- First reduction wheel in the gear train of a model-car servo, greased and sealed in.
- Driven by a motor pinion of 9 teeth, module 0.3, 20 degrees, profile shift +0.4, at 9.0 mm centres. The motor turns at up to 15,000 rpm, reverses often, and stalls at 5.2 mN m.
- Passes its torque to a steel pinion on the same axis, through a knurled spigot of 2.44 mm that is pressed in.
- A fixed post, 5.99 mm across, stands 11.0 mm from the axis.
- Axial room is 1.8 mm, from the plate below to the hub of the output gear, which turns about the post and reaches over this wheel. The next wheel of the train lies 0.05 higher. A bush flange takes the lowest 0.3.
- Finest hob available: module 0.3.
- 50,000 a year.

At 9.0 mm centres and module 0.3 the two gears share 60 teeth, so this wheel has 51 and the stage gives 5.67 to 1. A shift of -0.4 matches the pinion's +0.4 and keeps the centres. It also brings the tip diameter down to 15.66 mm, which passes the post by 0.17.

The tooth force is only 5.2 / 1.35 = 3.9 N, so a face of 1 mm is enough and strength doesn't choose the material. I take aluminium 7075-T6, in which the wheel weighs about 0.5 g, a third of brass.

It is turned from bar, reamed and hobbed. The 2.4 mm bore grips the spigot by 0.04, and a 0.15 countersink on one side leads it in. The teeth are thinned by 0.07 for running clearance.

The part in CadQuery (millimetres):

```python
"""First wheel."""

import math
import cadquery as cq

WHEEL_1 = (0.3, 51, -0.4, 0.07)
PRESSURE_ANGLE = 20
LEAD_IN = 0.15
WHEEL_1_T = 1
SPIGOT_1 = 2.4


def polar(r, degrees):
    return r * math.cos(math.radians(degrees)), r * math.sin(math.radians(degrees))


def tip_d(gear):
    module, teeth, shift, _ = gear
    return module * (teeth + 2 + 2 * shift)


def gear_outline(gear):
    """Involute spur teeth, the first on +X."""
    module, teeth, shift, thinning = gear
    alpha = math.radians(PRESSURE_ANGLE)
    pitch, tip = module * teeth / 2, tip_d(gear) / 2
    base, root = pitch * math.cos(alpha), tip - 2.25 * module
    thickness = module * (math.pi / 2 + 2 * shift * math.tan(alpha)) - thinning

    def flank(r, at, side):
        roll = math.acos(min(1, base / r))
        return polar(r, at + side * math.degrees(thickness / pitch / 2 + math.tan(alpha) - alpha - math.tan(roll) + roll))

    start, step = max(base, root), 360 / teeth
    middle = (start + tip) / 2
    outline = cq.Workplane("XY").moveTo(*flank(root, 0, -1))
    for k in range(teeth):
        at = k * step
        if start > root:
            outline = outline.lineTo(*flank(start, at, -1))
        outline = (
            outline.threePointArc(flank(middle, at, -1), flank(tip, at, -1))
            .threePointArc(polar(tip, at), flank(tip, at, 1))
            .threePointArc(flank(middle, at, 1), flank(start, at, 1))
        )
        if start > root:
            outline = outline.lineTo(*flank(root, at, 1))
        outline = outline.threePointArc(polar(root, at + step / 2), flank(root, at + step, -1))
    return outline.close()


gear = WHEEL_1
width = WHEEL_1_T
bore = SPIGOT_1

result = (
    gear_outline(gear)
    .extrude(width)
    .faces(">Z")
    .workplane(origin=(0, 0, width))
    .cskHole(bore, bore + 2 * LEAD_IN, 90)
)
```
